This part joins the cabinet's earth wire, up to 4 mm², to a transformer's core. An M6 bolt with a head 10 mm across and 6 mm high holds it against a toothed washer on a steel bush in the core, and the washer's outer face is the datum; 16 mm out from that face an M4 earth screw, square to the bolt and with a 7.6 mm spring washer under its head, draws a U-shaped plate up from below to squeeze the wire against the part, which must also keep the plate from turning between cheeks 9.8 mm apart and 8 mm long. The screwdriver pushes on the earth screw with 50 N, the whole earth path may have 0.1 Ω, the air is at 40 °C and sometimes damp, and there is room for 12 mm on each side of the bolt's axis and 29 mm out from the datum; 8,000 a year are needed.

Bolt and earth screw stand square to each other, so an angle bent from one strip joins them. I stamp it from 1.5 mm C260 brass in a progressive die and copper plate it.

The leg is 11 mm wide, with a 6.4 mm hole for the bolt. The shelf's underside lies 7.5 mm above the bolt's axis, which clears the 5 mm radius of its head by 2.5 mm. From 9 mm out the shelf narrows to an 8.9 mm tongue. The clamp plate's cheeks pass it with 0.45 mm on each side, and it stops them from turning; the full 11 mm wouldn't go between them. The tongue ends at 20 mm, level with the plate, and has a 4.3 mm hole for the screw.

The driver's push sets the thickness: 50 x 15.25 / 4.1 = 185 MPa at the bend. Soft brass would yield there, so the strip has to be hard rolled. Beside the bolt hole 6.9 mm² of brass remains, and the lug adds well under 1 mΩ.

The part in CadQuery (millimetres):

```python
"""Earth lug."""

import cadquery as cq

LUG_W, LUG_T, LUG_BEND, LUG_R, LUG_TOP, LUG_DROP, LUG_L = 11, 1.5, 1.2, 0.5, 9, 6.5, 20
SHELF_Z = LUG_TOP - LUG_T / 2
NECK_Y, NECK_W, EARTH_Y, BOLT_HOLE, EARTH_HOLE = 9, 8.9, 16, 6.4, 4.3

bend = LUG_BEND + LUG_T  # outside radius

lug = (
    cq.Workplane("YZ")
    .moveTo(-LUG_L, LUG_TOP)
    .lineTo(-bend, LUG_TOP)
    .tangentArcPoint((0, LUG_TOP - bend), relative=False)
    .lineTo(0, -LUG_DROP)
    .lineTo(-LUG_T, -LUG_DROP)
    .lineTo(-LUG_T, LUG_TOP - bend)
    .tangentArcPoint((-bend, LUG_TOP - LUG_T), relative=False)
    .lineTo(-LUG_L, LUG_TOP - LUG_T)
    .close()
    .extrude(LUG_W / 2, both=True)
)

neck = (
    cq.Workplane("XY", origin=(0, -NECK_Y - LUG_L / 2, SHELF_Z))
    .rarray(NECK_W + LUG_W, 1, 2, 1)
    .box(LUG_W, LUG_L, LUG_T)
)
lug = lug.cut(neck)
lug = lug.edges("|Z").edges(">Z").fillet(LUG_R)
lug = lug.edges("|Y").edges("<Z").fillet(LUG_R)

bolt_hole = cq.Workplane("XZ").circle(BOLT_HOLE / 2).extrude(2 * LUG_T, both=True)
earth_hole = (
    cq.Workplane("XY", origin=(0, -EARTH_Y, SHELF_Z))
    .circle(EARTH_HOLE / 2)
    .extrude(LUG_T, both=True)
)

result = lug.cut(bolt_hole).cut(earth_hole)
```
